- Parks a barbell: one hook near each end of its turning grip hangs in a slotted upright. 4,000 a year.
- Datum: the grip's axis. The hook is welded on a hub seat 32 mm across and 16 mm long, against a shoulder.
- Upright: front face 64 mm behind the datum, wall 2.5 mm.
- Slot: 25 mm wide and 47 mm high. Its lower edge, with an 11 mm flat, is 126 mm above the datum when parked.
- A 25 mm guide rod stands 68 mm in front of the datum.
- It must come free with at most 20 mm of lift and 30° of turn toward the front.
- Weight alone must keep it in, and a hook let go slightly short of home should still seat.
- Load: 565 N; must hold 1,410 N.

I cut the hook from 8 mm S355 plate. On the 11 mm flat that leaves 1.5 mm each side, and 1,410 N over 8 × 2.5 mm of edge is 71 MPa.

The throat is 7 mm wide round the 2.5 mm wall. Behind the wall the nose, with its tip rounded, hangs almost 14 mm below the seat and reaches 15 mm in from the front face, so the bar cannot swing out under load. At 14 mm of lift and 20° of turn it is clear. The nose's inner side is a 56° ramp, which draws a half-entered hook home. The head slopes down toward the nose, so a hook lifted too far is turned out by the slot's top.

The narrowest part of the shank, just under the throat, is about 18 mm wide and sees 22 MPa at 565 N. Round the hub the eye has a 24 mm radius and a 32.5 mm bore. The plate is laser cut and tumbled, then chromed after welding.

CAD program (FreeCAD, mm):

```python
"""Bar hook."""

import math

import FreeCAD as App
import Part
from FreeCAD import Vector

TUBE_D = 76
TUBE_R = TUBE_D / 2
SLOT_PITCH = 150
SLOTS = 10
LOW_SLOT = 580
SLOT_EDGE = 22
CUT_PLAY = 0.5
BAR_Y, BAR_Z = -102, 1782
GRIP_D = 32
HOOK_T, HOOK_HEAD, HOOK_CROWN, HOOK_BACK = 8, 21, 9, 17  # head: height over the throat, and its top's ends before the upright
BAR_HOOK = (24, (14, 22, 30), (3.5, 96, 30), (27, 50))
THROAT, NOSE_DROP, NOSE_REACH, NOSE_BROW = 3.5, 17, 15, 1  # inside the upright
SLOT_Z = [LOW_SLOT + k * SLOT_PITCH for k in range(SLOTS)]


def hook(pivot_y, pivot_z, slot_z, bore, eye_r, knee, shin, knee_in):
    """About its pivot, x toward the upright; the throat rests on a slot's flat.
    The ramp under the nose draws a half-entered hook home, and the slope over it turns an overlifted one out."""
    wall, seat = -TUBE_R - pivot_y, slot_z - SLOT_EDGE - pivot_z
    angle = math.radians(-50)
    eye_x, eye_y = (eye_r - 3) * math.cos(angle), (eye_r - 3) * math.sin(angle)
    corners = [*[((wall - gap, height), radius) for gap, height, radius in (knee, shin)],
               ((wall - THROAT, seat), 3), ((wall + THROAT, seat), 1),
               ((wall + NOSE_REACH, seat - NOSE_DROP), 1.5), ((wall + NOSE_REACH, seat + NOSE_BROW), 8),
               ((wall - HOOK_CROWN, seat + HOOK_HEAD), 5), ((wall - HOOK_BACK, seat + HOOK_HEAD), 6), (knee_in, 25)]
    base = Vector(0, 0, -HOOK_T / 2)
    outline = [(eye_x, eye_y), *[point for point, _ in corners], (-eye_x, -eye_y), (eye_x, eye_y)]
    wire = Part.makePolygon([Vector(x, y, base.z) for x, y in outline])
    plate = Part.Face(wire).extrude(Vector(0, 0, HOOK_T))
    for (x, y), radius in corners:
        corner = Vector(x, y, 0)
        edge = min(plate.Edges, key=lambda e: e.CenterOfMass.distanceToPoint(corner))
        plate = plate.makeFillet(radius, [edge])
    eye = Part.makeCylinder(eye_r, HOOK_T, base)
    hole = Part.makeCylinder((bore + CUT_PLAY) / 2, HOOK_T, base)
    return plate.fuse(eye).cut(hole).removeSplitter()


result = hook(BAR_Y, BAR_Z, SLOT_Z[-1], GRIP_D, *BAR_HOOK)
Part.show(result)
```
